A locket needs a loose loop between its neck chain and the small ring on its top edge.

- The ring is 0.8 mm wire, 3.6 mm outside and 2.0 mm inside, and lies in the plane of the body. The loop must hang in it and swing freely.
- The chain runs across the body, at right angles to the direction of hang, so that the locket lies flat on the chest. Chain ends 3 mm across, mostly flat, must pass.
- Worst pull: 30 N from the chain. The loop must not open.
- Room: 9 mm beyond the outer edge of the ring, and 6 mm front to back.
- It is the most visible part when worn, in polished yellow gold colour, and rubs on chain and skin.
- The ring is already fixed to the locket when this part is fitted.
- 10,000 a year.

Since the ring is closed first, the loop has to be closed through it. I blank a lozenge from 0.6 mm brass strip and fold it over a mandrel to a teardrop 7.7 mm long. The two tips meet at the narrow end with a 0.05 mm gap, which hard solder fills to keep a pull from opening the loop.

The narrow end is bent to 0.6 mm inside, giving 1.2 mm for the 0.8 mm ring wire. The strip is 1.4 mm wide at the tips, to turn in the ring's 2.0 mm hole, and widens to 3.3 mm at the top, where it shows.

The top bend is 1.5 mm inside, so the opening is 3.0 mm across and 6.5 mm long. A flat 3 mm chain end passes along the length. A round 3 mm end does not: the gold plating takes the last clearance.

The part in FreeCAD (millimetres):

```python
"""Bail."""

from math import asin, cos, sin

import FreeCAD as App
import Part
from FreeCAD import Vector

SOLDER_GAP = 0.05
BAIL_L, BAIL_T = 7.7, 0.6
BAIL_TOP_W, BAIL_TIP_W, BAIL_TAPER_L = 3.3, 1.4, 6.2
BAIL_TOP_R, BAIL_TIP_R = 1.5, 0.6
BAIL_SPAN = BAIL_L - BAIL_TOP_R - BAIL_TIP_R - 2 * BAIL_T
BAIL_LEAN = asin((BAIL_TOP_R - BAIL_TIP_R) / BAIL_SPAN)  # radians


def teardrop(grow):
    """The opening of the bail, grown outward; the narrow end is about the origin."""
    tip_r, top_r = BAIL_TIP_R + grow, BAIL_TOP_R + grow
    tip_x, tip_z = tip_r * sin(BAIL_LEAN), tip_r * cos(BAIL_LEAN)
    top_x, top_z = top_r * sin(BAIL_LEAN) - BAIL_SPAN, top_r * cos(BAIL_LEAN)
    y = -BAIL_TOP_W / 2
    tip_low, tip_high = Vector(tip_x, y, -tip_z), Vector(tip_x, y, tip_z)
    top_low, top_high = Vector(top_x, y, -top_z), Vector(top_x, y, top_z)
    wire = Part.Wire([
        Part.Arc(tip_low, Vector(tip_r, y, 0), tip_high).toShape(),
        Part.LineSegment(tip_high, top_high).toShape(),
        Part.Arc(top_high, Vector(-BAIL_SPAN - top_r, y, 0), top_low).toShape(),
        Part.LineSegment(top_low, tip_low).toShape(),
    ])
    return Part.Face(wire).extrude(Vector(0, BAIL_TOP_W, 0))


bail = teardrop(BAIL_T).cut(teardrop(0))
bail = bail.cut(
    Part.makeBox(BAIL_L, BAIL_TOP_W, SOLDER_GAP, Vector(0, -BAIL_TOP_W / 2, -SOLDER_GAP / 2))
)  # where the tips meet

tip_end = BAIL_TIP_R + BAIL_T
taper = Part.Face(Part.makePolygon([
    Vector(tip_end, BAIL_TIP_W / 2, -BAIL_L),
    Vector(tip_end, BAIL_TOP_W / 2, -BAIL_L),
    Vector(tip_end - BAIL_TAPER_L, BAIL_TOP_W / 2, -BAIL_L),
    Vector(tip_end, BAIL_TIP_W / 2, -BAIL_L),
])).extrude(Vector(0, 0, 2 * BAIL_L))
bail = bail.cut(taper).cut(taper.mirror(Vector(0, 0, 0), Vector(0, 1, 0)))

result = bail
Part.show(result)
```
